An air cylinder swings a lever that carries paper tags. The lever needs a shaft to join it to two ball bearings in a fixed block. Distances run rearward from the lever's front face.

- Lever: 15 mm thick, bore 12 mm, with a recess 18.2 mm wide and 2 mm deep in its front.
- Tags pass 1 mm in front of the lever, so nothing may stand out there.
- Bearings' inner rings and the sleeve between them: bore 10 mm, from 18 to 33 mm. They must be clamped endwise and turn with the lever.
- Behind 33 mm there is an opening 17 mm wide and 8 mm deep, reachable from the rear.
- Cylinder force: 100 N across the axis, 21 mm back.
- Must come apart for new bearings. 200 a year.

The shaft has three diameters, turned in one clamping from 303 stainless so that journal and press seat run true to each other.

A head 18 mm wide and 2 mm thick fills the lever's recess and ends flush. Behind it, a 12.04 mm seat is pressed into the 12 mm bore, so the lever can't turn or tilt on the shaft. This seat is 16 mm long and ends 18 mm back, where its shoulder meets the first inner ring.

The journal is 9.99 mm, a sliding fit, so the bearings come off without a puller. It is 14.7 mm long and stops 0.3 mm short of the last ring. A screw and washer in its M6 thread therefore clamp the rings and not the shaft's end.

The cylinder pulls only 3 mm behind the shoulder: 100 N × 3 mm on a 10 mm journal is about 3 MPa.

The part in build123d (millimetres):

```python
"""Pivot shaft. z = 0 is the journal's rear end, 32.7 mm behind the lever's front face; z runs forward to the head."""

from math import radians, tan
from build123d import *

PITCH = {2.5: 0.45, 3: 0.5, 4: 0.7, 5: 0.8, 6: 1, 8: 1.25, 10: 1.5, 12: 1.75}  # ISO coarse threads
EDGE = 0.4  # broken edges and lead-ins
PRESS = 0.02
SLIP = 0.02  # twice the journal's play in the inner rings
DRILL_POINT = 140
STAND_Y = 117
RAIL_H = 28
PLATE_T = 8
PLATE_BACK = STAND_Y - RAIL_H
PLATE_FACE = PLATE_BACK - PLATE_T
LEVER_BACK = 63
LEVER_T = 15
SHAFT_D = 10
BEARING_LIP = 1
SHOULDER_D = 12
JOURNAL_D, CLAMP_GAP = SHAFT_D - SLIP / 2, 0.3  # g6: the shaft slides through the inner rings, which are clamped against a sleeve
PIVOT_BLOCK_T = 16
PIVOT_HEAD = (18, 2)
UP = (0, 0, 1)
DOWN = (0, 0, -1)
BELOW = (Align.CENTER, Align.CENTER, Align.MAX)
CUT = Mode.SUBTRACT


def seat(point, way=UP):
    """A place on a face that looks along way."""
    return Plane(origin=point, z_dir=way).location


def holes(points, d, depth, way=UP, lead=0.0, point=False):
    """Holes into the face that looks along way, with a lead-in and the drill's point if asked."""
    with Locations(*[seat(p, way) for p in points]):
        Cylinder(d / 2, depth, align=BELOW, mode=CUT)
        if lead:
            Cone(d / 2, d / 2 + lead, lead, align=BELOW, mode=CUT)
        if point:
            with Locations((0, 0, -depth)):
                Cone(0, d / 2, d / 2 / tan(radians(DRILL_POINT / 2)), align=BELOW, mode=CUT)


def tapped(points, d, depth, way=UP):
    """Blind threads, drilled three pitches deeper."""
    holes(points, d, depth, way)
    holes(points, d - PITCH[d], depth + 3 * PITCH[d], way, point=True)


def turned(*steps, lead=EDGE):
    """The half section of a shaft along z: steps of (diameter, length), both ends chamfered."""
    points, z = [], 0
    for d, length in steps:
        points += [(d / 2, z), (d / 2, z + length)]
        z += length
    first, last = points[0][0], points[-1][0]
    with BuildSketch(Plane.XZ) as half:
        Polygon((0, 0), (first - lead, 0), (first, lead), *points[1:-1], (last, z - lead), (last - lead, z), (0, z), align=None)
    return half.sketch


PIVOT_NECK = PLATE_FACE - PIVOT_BLOCK_T + BEARING_LIP - LEVER_BACK + LEVER_T - PIVOT_HEAD[1]
PIVOT_JOURNAL = PIVOT_BLOCK_T - BEARING_LIP

with BuildPart() as shaft:
    revolve(turned((JOURNAL_D, PIVOT_JOURNAL - CLAMP_GAP), (SHOULDER_D + 2 * PRESS, PIVOT_NECK), PIVOT_HEAD), Axis.Z)
    tapped([(0, 0, 0)], 6, 10, DOWN)

result = shaft.part
```
